This is the right side plate of the front body, which hinges on the rear one. Datum: hinge axis, x forward, z up, in mm.

- Axis: pressed bush, 56 outside, 8 long.
- Stop: a 30 mm elastic ring on the rear body, at radius 60. Its path is centred level behind the axis, 20° each way, with 4 kN at either end.
- Wheel axle at x 220: 38 mm boss, inside flange 66, four M5 bolts at 45° on a 55 mm circle; it shifts ±1 in x.
- M6 bolts: (110, 0), (110, ±47.5).
- Cross walls, 8 thick: M4 screws at (259, 36), (259, -32), (70, ±36); 4 mm dowels at z ±18, in holes reamed through plate and walls together once they are screwed up.
- Lid at z 59, on a 1 mm gasket: M4 at x 70, 160, 250.
- 3 mm floor under z -58: M4 at x 70, 160, 236.
- Below the wheel axle nothing may project past the belt's back, 68 from it.

Wet grit; ten a year.

Hinge, wheel and stop must keep their places to one another, so one 8 mm plate of 6061-T6 carries all three. It is cut out, and its bore, slots and pockets are milled from the inside.

The stop's slot is 30.8 mm wide. Two lobes leave 7 mm of metal outside it and over 13 mm behind each end, where the 4 kN arrives.

The axle's boss sits in a slot with 2 mm of travel, and its M5 bolts in 7.5 mm holes, so it can shift 1 mm each way.

A square lower front corner would stand 72 mm from the wheel axle and strike steps before the belt does. A 16 mm bevel brings it to 64 mm, or about 67 with the floor.

Lands rise 1 mm through the gasket at the lid's screws. Two pockets, 5 mm deep, save weight; between them a 16 mm rib holds the M6 threads.

The part in build123d (millimetres):

```python
"""Right front side. The origin lies on the hinge axis in the plate's inner face; x points rearward, y down and z outward, so the brief's x and z are -x and -y here."""

from math import acos, atan, cos, degrees, dist, radians, sin
from build123d import *

FRONT_X = -220
HINGE_UP, HINGE_DOWN = 10, 30
PITCH = {2: 0.4, 3: 0.5, 4: 0.7, 5: 0.8, 6: 1.0, 8: 1.25, 10: 1.5}
CLEAR = {2: 2.4, 3: 3.4, 4: 4.5, 5: 5.5, 6: 6.6, 8: 9, 10: 10.5}
LEAD_IN = 0.5
DOWEL_SEAT = 3.98
HULL_H = 58
PLATE = 8
GASKET_T = 1
LAND_L = 10
NOSE_X = -263
BULKHEAD_X = -74
SKID_BEVEL = 16
FLOOR_BEND_R = 4
CORNER_SCREW_Z, DOWEL_Z, END_SCREW_ZS = 36, 18, (-32, 36)
POCKET_H = 90
POCKET_R = 7
POCKET_DEPTH = 5
FRONT_EDGE_SCREWS = (-250, -160, -70)
FRONT_BELLY_SCREWS = (-236, *FRONT_EDGE_SCREWS[1:])
ROLLER_Z = 47.5
FRONT_STUB = (66, 38, 27.5)
FRONT_TAKE_UP = 1
FRONT_BOLT_HOLE = 7.5
HINGE_BUSH_D = 56
STOP_R = 60
STOP_D = 30
STOP_PLAY = 0.4
STOP_WALL = 7
STOP_LOBE = (20, 28)  # behind each end of the slot: radius and angle
STOP_SWING = (HINGE_DOWN + HINGE_UP) / 2
TORQUE_X = FRONT_X / 2
UP, DOWN = (Align.CENTER, Align.CENTER, Align.MIN), (Align.CENTER, Align.CENTER, Align.MAX)
CUT = Mode.SUBTRACT


def polar(r, angle):
    return r * cos(radians(angle)), r * sin(radians(angle))


def ring(r, count, start=0):
    return [polar(r, start + 360 * k / count) for k in range(count)]


def pair(x, y):
    return [(x, -y), (x, y)]


def top(z):
    return Plane.XY.offset(z)


def under(z=0):
    return Plane((0, 0, z), x_dir=(1, 0, 0), z_dir=(0, 0, -1))


def drilled(face, spots, d, depth):
    """Holes from a face whose normal points out of the metal."""
    with Locations(face), Locations(*spots):
        Cylinder(d / 2, depth, align=DOWN, mode=CUT)


def tapped(face, spots, m, depth):
    """Blind threads, with the tap drill three pitches deeper."""
    drilled(face, spots, m, depth)
    drilled(face, spots, m - PITCH[m], depth + 3 * PITCH[m])


def bored(face, spots, d, depth):
    """Seats with a lead-in at their mouth."""
    drilled(face, spots, d, depth)
    with Locations(face), Locations(*spots):
        Cone(d / 2, d / 2 + LEAD_IN, LEAD_IN, align=DOWN, mode=CUT)


def edge_tapped(spots, way, z, m=4, depth=9):
    """Threads in a plate's edge: spots on the outline, way the edge's outward direction, z the height in the plate."""
    for x, y in spots:
        tapped(Plane((x, y, z), z_dir=(*way, 0)), [(0, 0)], m, depth)


def rounded(*points):
    """A flat outline from (x, y) corners; a third number is the corner's radius."""
    face = Face(Wire.make_polygon([p[:2] for p in points]))
    for p in points:
        if len(p) > 2:
            face = face.fillet_2d(p[2], [face.vertices().sort_by_distance((*p[:2], 0))[0]])
    return face if face.normal_at().Z > 0 else -face


def round_hull(a, ra, b, rb):
    """The outline round two circles."""
    turn, lean = degrees(atan((b[1] - a[1]) / (b[0] - a[0]))), degrees(acos((ra - rb) / dist(a, b)))
    on = lambda centre, r, angle: Vector(*centre) + polar(r, turn + angle)
    return Face(Wire([Edge.make_three_point_arc(on(a, ra, lean), on(a, ra, 180), on(a, ra, -lean)), Edge.make_line(on(a, ra, -lean), on(b, rb, -lean)),
                      Edge.make_three_point_arc(on(b, rb, -lean), on(b, rb, 0), on(b, rb, lean)), Edge.make_line(on(b, rb, lean), on(a, ra, lean))]))


def pocket(face, *spans, start=-POCKET_H / 2, edge=POCKET_H / 2):
    """Lightening pockets, each between two places along a plate; they reach from start to edge along the face's y."""
    for a, b in spans:
        outline = rounded((a, start, POCKET_R), (b, start, POCKET_R), (b, edge, POCKET_R), (a, edge, POCKET_R))
        extrude(face * outline, POCKET_DEPTH, dir=-face.z_dir, mode=CUT)


FRONT_ROLLERS = pair(FRONT_X / 2, ROLLER_Z)
NOSE_MID = NOSE_X + PLATE / 2
BULKHEAD_MID = BULKHEAD_X + PLATE / 2
BULKHEAD_SCREWS, FRONT_DOWELS = pair(BULKHEAD_MID, CORNER_SCREW_Z), pair(NOSE_MID, DOWEL_Z) + pair(BULKHEAD_MID, DOWEL_Z)


def shifted(spots, at):
    return [(x + at[0], y + at[1]) for x, y in spots]


FRONT_STUB_BOLTS = shifted(ring(FRONT_STUB[2], 4, 45), (FRONT_X, 0))


def lid_edge(xs, t=PLATE, up=1):
    """The lands on a wall's upper edge, each with its thread; up is the way of that edge along y."""
    with Locations(*[(x, up * HULL_H) for x in xs]):
        Box(LAND_L, 2 * GASKET_T, t, align=UP)
    edge_tapped([(x, up * (HULL_H + GASKET_T)) for x in xs], (0, up), t / 2)


def floor_edge(xs, t=PLATE, up=1):
    edge_tapped([(x, -up * HULL_H) for x in xs], (0, -up), t / 2)


def end_screws(x, up):
    """Through the plate into the front cross wall; up is the way of the upper edge along y."""
    return [(x, up * z) for z in END_SCREW_ZS]


up = -1

swing, (lobe_r, lobe_turn) = STOP_SWING - degrees((STOP_PLAY - 0.05) / STOP_R), STOP_LOBE
lobe_at = STOP_R + STOP_D / 2 + STOP_PLAY + STOP_WALL - lobe_r
with BuildPart() as side:
    with BuildSketch():
        add(rounded((0, up * HULL_H), (NOSE_X, up * HULL_H), (NOSE_X, up * (SKID_BEVEL - HULL_H)), (NOSE_X + SKID_BEVEL, -up * HULL_H, FLOOR_BEND_R + 2), (0, -up * HULL_H)))
        for way in (-1, 1):
            add(round_hull((0, 0), HULL_H, polar(lobe_at, way * lobe_turn), lobe_r))
        SlotArc(Edge.make_circle(lobe_at, start_angle=-lobe_turn, end_angle=lobe_turn), 2 * lobe_r)
        SlotArc(Edge.make_circle(STOP_R, start_angle=-swing, end_angle=swing), STOP_D + 2 * STOP_PLAY, mode=CUT)
        with Locations((FRONT_X, 0)):
            SlotCenterToCenter(2 * FRONT_TAKE_UP, FRONT_STUB[1], mode=CUT)
    extrude(amount=PLATE)
    bored(under(), [(0, 0)], HINGE_BUSH_D, PLATE)
    drilled(top(PLATE), FRONT_STUB_BOLTS, FRONT_BOLT_HOLE, PLATE)
    drilled(top(PLATE), FRONT_ROLLERS + [(TORQUE_X, 0)], 6, PLATE)
    drilled(top(PLATE), end_screws(NOSE_MID, up) + BULKHEAD_SCREWS, CLEAR[4], PLATE)
    drilled(top(PLATE), FRONT_DOWELS, DOWEL_SEAT, PLATE)
    lid_edge(FRONT_EDGE_SCREWS, up=up)
    floor_edge(FRONT_BELLY_SCREWS, up=up)
    pocket(under(), (FRONT_X + FRONT_STUB[0] / 2 + 3, TORQUE_X - 8), (TORQUE_X + 8, BULKHEAD_X - 3))

result = side.part
```
